Main body of a carrier door. Depths run inward from its outer face; x and y from its centre.

- Opening: 367 x 309 mm, corners 20, narrowing 2 degrees a side; gasket land 24.5 deep. The gasket's foot is 4.8 wide, 5.7 over its beads, 5.5 high.
- Stops: 5 mm pins at x ±164, y -88 and 92, ends 14.8 deep. Upside down, the door must not close.
- Cover: 344 x 286 x 2.5, flush outside. Twelve hooks, 14 wide, catch the rim 10.2 deep: at x 0 and ±95 along top and bottom, at y 0 and ±105 along the sides. Two bosses, 12.7 across at the cover, 12.3 at their ends and 12.5 deep, place it at (-70, 105) and (70, -105); the second is 1.5 longer along x.
- Two cams at x ±129: 19 mm hubs, 12.5 deep. A key turns each by 90 degrees, until a 4.4 mm lug, 20 off the cam's axis, meets a stop of this body. Two sprung fingers, reaching 36.2 from the axis, ride over its detents. Four arms, 20 x 4, 6.1 to 10.1 deep, slide 8.5 mm out through top and bottom.
- Panel retainer: spine 16 wide, back 13 deep; leaves reach x ±51 and bend 4.5 outward.
- Panels: 13, of 1 mm glass, edges 16.5 deep, undersides at y -122.5 and every 20 above.

Load: 38 N from the retainer, 1 kPa inside. Wash water must drain. 3,000 a year.

The latches must be shut off from the panels, so a 2.5 mm wall, 12 mm behind the face, divides the door: latch room outside, clean face inside. It is moulded in PC ESD, 21 mm deep over all, with the opening's 2 degree taper.

In the middle the wall steps outward to 5 mm deep over 108 x 264 mm. That gives the retainer's leaves room to bend.

Pressure adds about 110 N, so the door must be stiff. Nine cross ribs stand 6 mm out of the inner face, in the spaces between panels. They pass the stops when the door is upright; upside down they land on them and hold it 5.7 mm out.

The rim is cored from outside, which keeps its walls even and lets water out at the sides and the bottom. Its inner side holds the gasket's groove, 5 wide and 6.5 deep. Guides leave the arms 0.3 mm a side, and round seats 19.1 mm across carry the cams.

The windows for the arms and hooks alone don't drain the door. Upright, each lower corner of the latch room would hold about 8 ml, since the arms' outer guides reach the cover and the nearest of those windows end 29 mm above the bottom. The rim's top edge would hold about 5 ml in each of two bays between its ribs, and 0.5 ml in each of two small ones. So the rim's web has drains too, top and bottom, from 5 to 9 mm deep: 10 mm wide at x ±47 and ±156, and 6 mm wide at x ±112. The upper ones empty the bays into the latch room, and the lower ones let the water out below. The slides that form the hooks' windows form these too.

The model, in build123d:

```python
"""Door chassis."""

from functools import cache
from math import degrees, radians, tan
from build123d import *

DRAFT, FINE_DRAFT = 1.2, 0.5  # the fine one for fits, thin ribs and the latch room's walls
PLAY = 0.3
SIDES = (1, -1)
DATUM_Z = -1  # the carrier's datum height, from which the slots and the door are placed
SLOTS = 13
PITCH = 20
FIRST_SLOT = DATUM_Z + 44
SLOT_Z = [FIRST_SLOT + k * PITCH for k in range(SLOTS)]
DOOR_Z = DATUM_Z + 166.5
DOOR_W = 365
DOOR_H = 307
DOOR_R = 19
KEY_Y = 129
PIN_AT = (70, 105)
PIN_HOLE = 9.2
PIN_SLOT = 1.5
DOOR_TAPER = 2
SKIN, RIM, LEDGE, RIM_D, ROOM_D, GROOVE = 2.5, 11.5, 1.2, 21, 12, (3, 8)
INNER_D, SEATS_D = ROOM_D + SKIN, 12.6  # the inner face; the floors of the seats for cams and pin bosses
RECESS = (108, 264)
DOOR_RIBS, DOOR_RIB_D = [SLOT_Z[k] + 9 - DOOR_Z for k in (1, 2, 3, 4, 6, 7, 8, 9, 10)], 20.5  # between the panels; upside down, they meet the stops
STILE = 85  # an upright rib beside each cam
PIN_BOSS, PINS = PIN_HOLE + 3.5, [((-PIN_AT[0], PIN_AT[1]), 0), ((PIN_AT[0], -PIN_AT[1]), PIN_SLOT)]
LATCHES = [(u * KEY_Y, v * (DOOR_H / 2 - RIM), 90 * v) for u in SIDES for v in SIDES]
HOOKS = [(x, s * (DOOR_H / 2 - RIM), 90 * s) for x in (-95, 0, 95) for s in SIDES] + [(s * (DOOR_W / 2 - RIM), y, 90 - 90 * s) for y in (-105, 0, 105) for s in SIDES]
DRAINS, SMALL_DRAINS = [[(u * x, v * (DOOR_H / 2 - RIM), 90 * v) for x in across for u in SIDES for v in SIDES] for across in ((47, 156), (112,))]  # for the rim's top bays and the latch room's lower corners
HOOK_W = 14
HOOK_D = 10.2
CAM_R = 33
HUB_R = 9.5
KEY_TURN = 90
LUG_AT, LUG_R = 20, 2.2
NOSE_AT = 34.7
NOSE_R = 1.5
NOSE_ANGLE = -16
DETENT, DETENT_LEADS = 2.2, (10.6, 6.9)  # the crests lie so many degrees before the open and the locked stop, more than the key's 6 of play
DETENT_POST = [(0, 0), (2, -8), (3.5, -8), (2.2, 0), (4.5, 6), (3, 6)]  # from its crest: a flank of 1 in 2 holds the lock, and a finger climbs 1 in 4 tip first
ARM_W = 20
ARM_D = (6.1, 10.1)
SPINE_W = 16
SPINE_D = 13
CLIPS, CLIP_W, CLIP_T, CLIP_BARB = [SLOT_Z[k] + 10.5 - DOOR_Z for k in (0, 5, 11)], 5, 1.1, 0.35


def drafted(sketch, plane, depth, angle=DRAFT, mode=Mode.ADD):
    """Raises a sketch from the plane, narrowing by the draft."""
    prisms = [Solid.extrude(face, (0, 0, depth)) for face in sketch.faces()]
    add([plane * prism.draft(prism.faces().sort_by(Axis.Z)[1:-1], Plane.XY, angle) for prism in prisms], mode=mode)


def block(plane, width, height, depth, radius=0, angle=DRAFT, at=((0, 0),), mode=Mode.ADD):
    """Drafted rectangular pads, ribs or pockets."""
    with BuildSketch() as base:
        with Locations(*at):
            RectangleRounded(width, height, radius) if radius else Rectangle(width, height)
    drafted(base.sketch, plane, depth, angle, mode)


def peg(plane, radius, depth, at=((0, 0),), mode=Mode.ADD, angle=DRAFT):
    """Drafted round bosses or holes."""
    add([plane * Pos(*place) * Solid.make_cone(radius, radius - depth * tan(radians(angle)), depth) for place in at], mode=mode)


def oblong(plane, across, length, depth, angle=DRAFT, mode=Mode.ADD):
    """A drafted round boss or hole, drawn out along x by length."""
    with BuildSketch(mode=Mode.PRIVATE) as shape:
        SlotOverall(across + length, across) if length else Circle(across / 2)
    drafted(shape.sketch, plane, depth, angle, mode)


def above(z):
    return Plane.XY.offset(z)


def below(z):
    """Looks down, so that y runs the other way."""
    return Plane((0, 0, z), x_dir=(1, 0, 0), z_dir=(0, 0, -1))


def outline(points, radius=0):
    """A closed outline, with its corners rounded."""
    with BuildSketch() as shape:
        with BuildLine():
            FilletPolyline(*points, radius=radius, close=True) if radius else Polyline(*points, close=True)
        make_face()
    return shape.sketch


def door_outline(inset):
    return DOOR_W - 2 * inset, DOOR_H - 2 * inset


def rim_windows():
    """Openings in the web of the door's rim for the latch tips, for the cover's hooks and for wash water."""
    web = RIM - GROOVE[1] + 0.5
    with BuildPart() as windows:
        for places, width, height, depth in ((LATCHES, ARM_W + 1, ARM_D[1] - ARM_D[0] + 0.6, sum(ARM_D) / 2), (HOOKS, HOOK_W + 2, 2, HOOK_D + 0.8),
                                             (DRAINS, 10, 4, 7), (SMALL_DRAINS, 6, 4, 7)):
            for x, y, angle in places:
                mouth = Location((x, y), angle) * Plane((web, 0, depth), x_dir=(0, 1, 0), z_dir=(-1, 0, 0)).location
                block(Plane(mouth), width, height, web + 0.2)
    return windows.part


def round_door(section):
    """A ring of that section (inset, depth) along the door's edge."""
    with BuildPart() as ring:
        with BuildSketch(mode=Mode.PRIVATE) as path:
            RectangleRounded(DOOR_W, DOOR_H, DOOR_R)
        with BuildSketch(Plane.XZ):
            add(outline([(DOOR_W / 2 - inset, z) for inset, z in section]))
        sweep(path=path.wire())
    return ring.part


def on_rim(x, y, angle):
    """Looks outward from the inner face of the rim's web; y is the depth."""
    return Plane(Location((x, y), angle) * Plane.YZ.location)


def rim_channel():
    """Cores the rim from outside. Ribs beside the windows tie its flanges; drains empty the bays between them at the top."""
    with BuildPart() as channel:
        add(round_door([(-1, SKIN - 0.2), (GROOVE[1], SKIN + 0.2), (GROOVE[1], ROOM_D + 0.1), (-1, ROOM_D + 0.4)]))
        for place in LATCHES + HOOKS:
            block(on_rim(*place), 2.2, INNER_D, RIM - 0.7, at=[(s * (ARM_W / 2 + 2), INNER_D / 2) for s in SIDES], mode=Mode.SUBTRACT)
    return channel.part


@cache
def make_door_chassis():
    """x across, y up, z inward from the door's face, as for all pieces of the door."""
    keys, crest = [(s * KEY_Y, 0) for s in SIDES], NOSE_AT + NOSE_R - DETENT
    floor, room, rail = below(ROOM_D), ROOM_D - SKIN, ROOM_D - ARM_D[1] - 0.1
    with BuildPart() as clip:  # for the retainer's spine; its barb slopes both ways, and strips from the mould
        with BuildSketch(Plane.XZ):
            add(outline([(SPINE_W / 2 + x, z) for x, z in (
                (-0.5, 2 * SKIN), (CLIP_T + 0.1, 2 * SKIN), (CLIP_T, INNER_D + 1.8), (0.2, INNER_D + 1.8), (-CLIP_BARB, INNER_D + 0.6),
                (-CLIP_BARB, INNER_D + CLIP_BARB), (0.05, INNER_D - 0.05), (0.05, SPINE_D - 0.1), (-0.4, SPINE_D - 0.1))]))
        extrude(amount=CLIP_W / 2, both=True)
    with BuildPart() as beam:  # a cross rib of the inner face, notched for the spine
        block(above(INNER_D), DOOR_W - 2 * RIM + 2, 1.9, DOOR_RIB_D - INNER_D, angle=FINE_DRAFT)
        block(above(2 * SKIN), RECESS[0] + SKIN, 2.2, DOOR_RIB_D - 2 * SKIN, angle=FINE_DRAFT)
        block(above(SPINE_D), SPINE_W + 1, 4, RIM_D, angle=-10, mode=Mode.SUBTRACT)
    with BuildPart() as detent:  # its steep flank draws the cam on to the locked stop
        drafted(outline([(crest + x, y) for x, y in DETENT_POST]), floor, room, FINE_DRAFT)
    with BuildPart() as chassis:
        block(Plane.XY, DOOR_W, DOOR_H, RIM_D, DOOR_R, DOOR_TAPER)
        chamfer(chassis.edges().group_by(Axis.Z)[-1], 0.7)
        add(rim_channel(), mode=Mode.SUBTRACT)
        block(below(RIM_D), *door_outline(GROOVE[0]), RIM_D - INNER_D, DOOR_R - GROOVE[0], FINE_DRAFT, mode=Mode.SUBTRACT)
        block(above(INNER_D), *door_outline(GROOVE[1]), RIM_D - INNER_D, DOOR_R - GROOVE[1], FINE_DRAFT)
        block(Plane.XY, *door_outline(RIM - LEDGE), SKIN, DOOR_R - RIM + LEDGE, mode=Mode.SUBTRACT)
        block(Plane.XY, *door_outline(RIM), ROOM_D, DOOR_R - RIM, FINE_DRAFT, mode=Mode.SUBTRACT)
        block(below(RIM_D), *door_outline(RIM), RIM_D - INNER_D, DOOR_R - RIM, mode=Mode.SUBTRACT)
        block(floor, RECESS[0] + 2 * SKIN, RECESS[1] + 2 * SKIN, room, 8)
        block(below(INNER_D), *RECESS, room, 8 - SKIN, mode=Mode.SUBTRACT)
        block(above(2 * SKIN), 1.8, RECESS[1] + SKIN, SPINE_D - 2 * SKIN)  # backs the retainer's spine
        peg(above(2 * SKIN), 2, INNER_D + 1 - 2 * SKIN, [(0, CLIPS[1])], angle=FINE_DRAFT)  # and sets its height
        add([Pos(0, y) * beam.part for y in DOOR_RIBS] + [Location((0, y), turn) * clip.part for y in CLIPS for turn in (0, 180)])
        start, end, guide = CAM_R + 8, DOOR_H / 2 - RIM + 1, ARM_W / 2 + PLAY + 1
        lanes = [(x, s * (start + end) / 2) for x, _ in keys for s in SIDES]
        block(floor, 2, end - start, room, at=[(x + s * guide, y) for x, y in lanes for s in SIDES])  # guides of the arms
        block(floor, 2, end - start, rail, at=[(x + s * 5, y) for x, y in lanes for s in SIDES])  # their rails
        inner, outer = RECESS[0] / 2 + 1, DOOR_W / 2 - RIM + 1  # the ribs stop short of the cover, so that wash water runs down past them
        block(floor, 1.8, 2 * end, room - 0.8, angle=FINE_DRAFT, at=[(s * STILE, 0) for s in SIDES])
        for a, b, clear in ((inner, STILE, 0), (STILE, KEY_Y - guide, start), (KEY_Y + guide, outer, start)):
            block(floor, b - a, 1.8, room - 0.8, angle=FINE_DRAFT, at=[(s * (a + b) / 2, -y) for s in SIDES for y in DOOR_RIBS if abs(y) > clear])
        for (x, y), across, length in [(key, 2 * HUB_R + 0.1, 0) for key in keys] + [(at, PIN_BOSS - 0.25, 1.5 * length) for at, length in PINS]:
            oblong(below(ROOM_D).shift_origin((x, y, ROOM_D)), across + 4.5, length, rail)  # bearings of the cams; seats that place the cover by its pin bosses
            oblong(Plane((x, y, ROOM_D - rail)), across, length, SEATS_D - ROOM_D + rail, mode=Mode.SUBTRACT)
        lug = Vector(LUG_AT, 0).rotate(Axis.Z, KEY_TURN / 2 + degrees((2 * LUG_R + 0.05) / LUG_AT))
        stops = [(x + lug.X, s * lug.Y) for x, _ in keys for s in SIDES]
        peg(floor, LUG_R, ROOM_D - ARM_D[0], stops, angle=FINE_DRAFT)  # stops of the cams
        peg(floor, LUG_R + 1, rail, stops)  # their feet, for the key's full torque
        add([Location(key, turn + NOSE_ANGLE + s * (KEY_TURN / 2 - lead)) * detent.part for key in keys for turn in (0, 180) for s, lead in zip(SIDES, DETENT_LEADS)])
        add(rim_windows(), mode=Mode.SUBTRACT)
        for place in LATCHES:  # runners carry each tip right to the door's edge
            block(on_rim(*place), 3, 3, RIM - 0.7, angle=FINE_DRAFT, at=[(s * 7, ARM_D[1] + 1.55) for s in SIDES])
    return chassis.part


result = make_door_chassis()
```
